A robot wrist's fork swings about a pitch axis, and this part ends its travel on each side of the fixed neck; 3,000 are needed a year. Measured from the pitch axis along the neck, the part sits in a flat-floored pocket from 145 to 203 mm, 52 mm wide, with 5.5 mm corner radii. The floor lies 52 mm from the neck's middle plane and has two M5 threads, right through the 10 mm wall into the neck's hollow, at 191 mm and 15 mm either side of the centre line. The fork's flat buffer must stop 55.8 mm from the middle plane. It lands on a strip from about 155 to 164 mm, with 34 kN square to the floor. Beyond 166 mm the fork's flank rises away from the floor at 54.5°. The part meets dust and splashes, and must be replaceable after a collision.

The fork has to stop 3.8 mm above the pocket floor, so the landing pad is 3.8 mm thick. It lies flat on the floor, and the 34 kN passes straight through in compression: over the 9 mm strip and the block's 48 mm width that is a mean of about 80 MPa. The screws only hold the block in place.

A 3.8 mm pad can't sink a screw head, so the far end thickens to 14 mm. The M5 heads sit 7 mm deep there, with 7 mm of steel under them. The ramp between pad and thick end starts about 22 mm along, clear of the fork's rising flank.

At 54 × 48 mm the block has 2 mm of room all round, and its square corners clear the pocket's radii. It is symmetrical about its centre line, so one block fits both sides. C45 is milled: the profile in one setting on end, then the height and the holes, then blackened against rust.

The part in FreeCAD (millimetres):

```python
"""Stop block.

x = 0 is the end nearer the pitch axis, 147 mm from it, and x runs outward along the neck.
z = 0 lies on the pocket floor, and z points away from the neck.
BUFFER_X and PLATE_FLAT give the corner of the fork's buffer from the pitch axis, with the fork in mid-travel.
"""

import math
import FreeCAD as App
import Part
from FreeCAD import Vector

PITCH_RANGE = 125
STOP_ANGLE = PITCH_RANGE + 0.5  # the fork's cast buffer faces may stray without cutting the range
CLEARANCE = {5: 5.5, 6: 6.6, 8: 9, 12: 13.5}
COUNTERBORE = {5: 10, 6: 11, 12: 20}


def both_sides(points):
    """The points, then their mirror images across the first axis in reverse order."""
    return [*points, *((p[0], -p[1], *p[2:]) for p in reversed(points) if p[1])]


PLATE_FLAT = 103
BUFFER_X = -142
STOP_L = 54
STOP_H = 48
STOP_SEAT_Y = 52
STOP_T = 14
STOP_RAMP = (25, 33)
STOP_SINK = 7
STOP_PAD = round(-BUFFER_X * math.sin(math.radians(STOP_ANGLE)) + PLATE_FLAT * math.cos(math.radians(STOP_ANGLE)) - STOP_SEAT_Y, 1)
STOP_SCREWS = both_sides([(44, 15)])  # the far side has the same block


def prism(corners, width):
    """A polygon in x and z, extruded evenly about y = 0; a third number rounds that corner."""
    points = [Vector(c[0], width / 2, c[1]) for c in corners]
    solid = Part.Face(Part.makePolygon(points + points[:1])).extrude(Vector(0, -width, 0))
    for c in corners:
        if len(c) > 2:
            middle = Vector(c[0], 0, c[1])
            edges = [e for e in solid.Edges if (e.CenterOfMass - middle).Length < 1e-3]
            solid = solid.makeFillet(c[2], edges)
    return solid


def holes(shape, z, points, d, depth):
    """Cut holes that go down from height z."""
    for x, y in points:
        shape = shape.cut(Part.makeCylinder(d / 2, depth, Vector(x, y, z - depth)))
    return shape


STOP_PROFILE = [(0, 0), (STOP_L, 0), (STOP_L, STOP_T, 1.5), (STOP_RAMP[1], STOP_T, 4), (STOP_RAMP[0], STOP_PAD, 7), (0, STOP_PAD, 2)]

block = prism(STOP_PROFILE, STOP_H)
block = holes(block, STOP_T, STOP_SCREWS, CLEARANCE[5], STOP_T)
block = holes(block, STOP_T, STOP_SCREWS, COUNTERBORE[5], STOP_SINK)

result = block
Part.show(result)
```
